Design the pivot between a lift lever and the push rod it drives, inside the heel of a pallet-truck fork. The lever's crank is 32 mm wide and carries two flanged bushes of 20 mm bore. The rod's clevis straddles it with two 10 mm steel plates, 40 mm apart inside, reamed 20 mm in line; being welded, the clevis may vary by a millimetre or two over its outer faces. The joint passes up to 35 kN and swings 41° at every lift. It must turn in the bushes and not in the plates, go in from one side, and come out for repair. Grit and damp reach it, nobody greases it, and 600 are needed yearly.

With each clevis plate taking 17.5 kN, shear is only 56 MPa. Bending governs: the plates' middles are 25 mm from the centre and each half of the crank pushes about 8 mm from it, so 17,500 × 17 / 781 mm³ = 381 MPa. That calls for 42CrMo4, turned, then hardened and ground, which also gives the bushes a smooth, wear-resistant face. Left bare, though, that face rusts in the damp, and with no grease the rust scours the bushes. So the running length is first ground to 19.92 mm, then hard-chromed, baked so that hydrogen from the bath doesn't embrittle the hardened steel, and ground to 19.96 mm, which leaves 0.02 mm of chrome all round. The rest is masked, so that the press seat and the circlip's groove keep their sizes.

A 27 mm head stops the pin at one plate. Under it, a 6 mm seat ground to 20.03 mm presses into that plate, so the pin can't turn there. The rest is 19.96 mm, free in the bushes and easy to push through; a short relief between the two lets the grinding wheel run out.

A standard circlip holds the far end. Its groove leaves 3.3 mm beyond the 60 mm clevis: 3 mm for a stack of shims, picked to suit each weldment, and 0.3 mm of end play.

The model, in build123d:

```python
"""Rod pin. Its running length is 19.96 over 0.02 of hard chrome; seat and groove are bare."""

import math
from build123d import *

SIDE_ROOM = 2.5
CLIP_SHIM_T = 3
LUG_T = 12
CHEEK_X = 171
BUSH_WALL = 1.5
FORK_X = 195
PIN_D = 20
PIN_PLAY = 0.04
LEVER_W = 60
LEVER_WEB = 20
LUG_GAP = LEVER_W + 2 * (BUSH_WALL + SIDE_ROOM)
RIB_X = FORK_X - LUG_GAP / 2 - LUG_T
LEVER_LUG_X = FORK_X + LEVER_WEB / 2 + BUSH_WALL + SIDE_ROOM
ROD_W = 40
CLEVIS_T = 10
LINK_T = 8
LINK_X = (RIB_X - 14, RIB_X + LUG_T + BUSH_WALL + 2)
RAM_LUG_T = 15
FOOT_LUG_X = 34
RAM_LUG_X = 24
FOOT_CHEEK_X = 43.3
FOOT_CHEEK_T = 8


def outline(*corners):
    """A face through corners (x, y); a third number rounds that corner, or chamfers it if negative."""
    points, ends = [Vector(c[0], c[1]) for c in corners], []
    for k, (corner, p) in enumerate(zip(corners, points)):
        size = corner[2] if len(corner) > 2 else 0
        a, b = (points[k - 1] - p).normalized(), (points[(k + 1) % len(points)] - p).normalized()
        half = math.radians(a.get_angle(b)) / 2
        back = size / math.tan(half) if size > 0 else -size
        crown = p + (a + b).normalized() * (size / math.sin(half) - size) if size > 0 else None
        ends.append((p + a * back, crown, p + b * back))
    edges = []
    for (start, crown, end), following in zip(ends, ends[1:] + ends[:1]):
        if crown is not None:
            edges.append(Edge.make_three_point_arc(start, crown, end))
        elif (end - start).length > 1e-6:
            edges.append(Edge.make_line(start, end))
        if (following[0] - end).length > 1e-6:
            edges.append(Edge.make_line(end, following[0]))
    return upward(edges)


def upward(edges):
    face = Face(Wire(edges))
    return face if face.normal_at().Z > 0 else -face


def lathe(*corners, mode=Mode.ADD):
    """Revolves corners (radius, z) about z."""
    revolve(Plane.XZ * outline(*corners), Axis.Z, mode=mode)


CIRCLIPS = {16: (15.2, 1), 20: (19, 1.2), 25: (23.9, 1.2)}  # DIN 471: groove and thickness
GRIPS = {"Lever pin": LUG_GAP + 2 * LUG_T, "Chassis pin": LEVER_LUG_X + LUG_T - CHEEK_X, "Rod pin": ROD_W + 2 * CLEVIS_T, "Link pin": LINK_X[1] + LINK_T - LINK_X[0], "Foot pin": 2 * (FOOT_LUG_X + RAM_LUG_T),
         "Ram pin": 2 * (RAM_LUG_X + RAM_LUG_T), "Tiller pin": 2 * (FOOT_CHEEK_X + FOOT_CHEEK_T)}
END_PLAY, PIN_SEAT, PIN_PRESS = 0.3, 6, 0.03
name = "Rod pin"
d = PIN_D
seat = PIN_SEAT

(groove, t), r, at = CIRCLIPS[d], (d - PIN_PLAY) / 2, GRIPS[name] + CLIP_SHIM_T + END_PLAY
neck = [((d + PIN_PRESS) / 2, 0), ((d + PIN_PRESS) / 2, seat), (r - 0.3, seat), (r - 0.3, seat + 2), (r, seat + 2)] if seat else [(r, 0)]
with BuildPart() as p:
    lathe((0, -4), (d / 2 + 3.5, -4, -1), (d / 2 + 3.5, 0), *neck, (r, at), (groove / 2, at), (groove / 2, at + t + 0.1), (r, at + t + 0.1), (r, at + 5, -1), (0, at + 5))

result = p.part
```
